At the top of a sampling needle, a flexible tube must be joined on so that sample flows straight from needle to tube, without a leak at 1 bar and without a pocket that holds old sample.

The needle ends flush in a flat steel nose, 4.6 mm across. Call its face zero. The nose is 4 mm long, and below it an M6 male thread runs from 4 to 17.4 mm down. A square washer, fixed to the stem for a spanner, has its top at 16.5 mm down. The tube is PTFE, 3 mm outside and 2 mm inside, with a flange at its end, 4.6 mm across and 0.4 mm thick.

Above the joint the tube bends back and forth with each sample. All common solvents occur. It is undone by hand for cleaning. We need 300 a year.

The tube's flange can seal directly on the steel nose, so sample touches only needle and tube. The union just has to press it there. PTFE creeps, though, and a hard shoulder on a PTFE flange would slacken with time. I put an O-ring, 3 x 0.8 mm, between shoulder and flange to keep the pressure on.

The shoulder lies 16.5 mm inside the union, at the end of the thread's 5 mm core hole, which also houses the ring. Tightened until 0.6 mm is left for the 0.8 mm cord, the ring is squeezed by a quarter. The union then ends 1 mm above the square washer, so its draw always reaches the seal and never stops on metal.

The M6 thread is 13.5 mm deep, because PTFE threads are weak and need length. Above the shoulder a 3.2 mm hole guides the tube for 7 mm and keeps its bending away from the flange. A 3 mm hole would leave the 3 mm tube no play: a tube slightly over size would jam in it, or be twisted when the union is turned.

It is turned from rod, 9 mm across and 23.5 mm long, and drilled and tapped in two chuckings.

The model, in build123d:

```python
"""Sample union. It stands 1 clear of the square washer, so all its draw goes through an O-ring on to the tube's flange.
z = 0 is its open lower end, and z runs up along the tube; once it is tightened, the nose's face lies at z = 15.5.
SLEEVE_TOP, NEEDLE_TOP, UNION_TOP and UNION_Z are heights in the whole machine, where that face lies at 309."""

import math
from build123d import *

Z = Vector(0, 0, 1)
CUT = Mode.SUBTRACT
UPRIGHT = (Align.CENTER, Align.CENTER, Align.MIN)
PITCH = {2.5: 0.45, 3: 0.5, 4: 0.7, 5: 0.8, 6: 1, 8: 1.25, 12: 1.75, 16: 2}
SLEEVE_D = 9
SLEEVE_TOP = 290
SLEEVE_STUB = 15
STUB_THREAD = 6
STUB_NOSE = 4
NEEDLE_TOP = SLEEVE_TOP + SLEEVE_STUB + STUB_NOSE
UNION_TOP = 317
UNION_THREAD = 13.5
TUBE_D = 3
TUBE_HOLE = TUBE_D + 0.2  # play, so that the union turns without twisting the tube
TUBE_FLANGE_T = 0.4
UNION_CORD = 0.8
UNION_SQUEEZE = 0.2
UNION_Z = NEEDLE_TOP + TUBE_FLANGE_T + UNION_CORD - UNION_SQUEEZE - UNION_THREAD - 3 * PITCH[STUB_THREAD]


def holes(d, points, way, depth, mode=CUT):
    """Round holes from each point along a way; with Mode.ADD, round bosses."""
    with Locations(*[Plane(p, z_dir=way).location for p in points]):
        Cylinder(d / 2, depth, align=UPRIGHT, mode=mode)


def tapped(d, points, way, depth):
    """Blind threads, with the tap drill's hole running on below them."""
    holes(d, points, way, depth)
    holes(d - PITCH[d], points, way, depth + 3 * PITCH[d])


def rounded_path(points):
    """Lines through (u, v) or (u, v, radius), with an arc at each corner that has a radius."""
    spots = [Vector(p[0], p[1]) for p in points]
    edges, last = [], spots[0]
    for before, here, after, point in zip(spots, spots[1:], spots[2:], points[1:]):
        radius = point[2] if len(point) > 2 else 0
        a, b = (before - here).normalized(), (after - here).normalized()
        half = math.acos(max(-1, min(1, a.dot(b)))) / 2
        start, end = (here + way * (radius / math.tan(half)) for way in (a, b))
        if (start - last).length > 1e-6:
            edges.append(Edge.make_line(last, start))
        if radius:
            edges.append(Edge.make_three_point_arc(start, here + (a + b).normalized() * (radius / math.sin(half) - radius), end))
        last = end
    return edges + ([Edge.make_line(last, spots[-1])] if (spots[-1] - last).length > 1e-6 else [])


def outline(*points):
    """A closed sketch through corners (u, v) or (u, v, radius)."""
    middle = ((points[0][0] + points[-1][0]) / 2, (points[0][1] + points[-1][1]) / 2)
    return Face(Wire(rounded_path([middle, *points, middle]))).clean()


def turned(*profile, mode=Mode.ADD):
    """Revolves a half section (radius, z) about Z."""
    revolve(Plane.XZ * outline(*profile), Axis.Z, mode=mode)


top, r = UNION_TOP - UNION_Z, SLEEVE_D / 2
with BuildPart() as piece:
    turned((0, 0), (r, 0), (r, top - 0.5), (r - 0.5, top), (0, top))
    tapped(STUB_THREAD, [(0, 0, 0)], Z, UNION_THREAD)
    holes(TUBE_HOLE, [(0, 0, 0)], Z, top)

result = piece.part
```
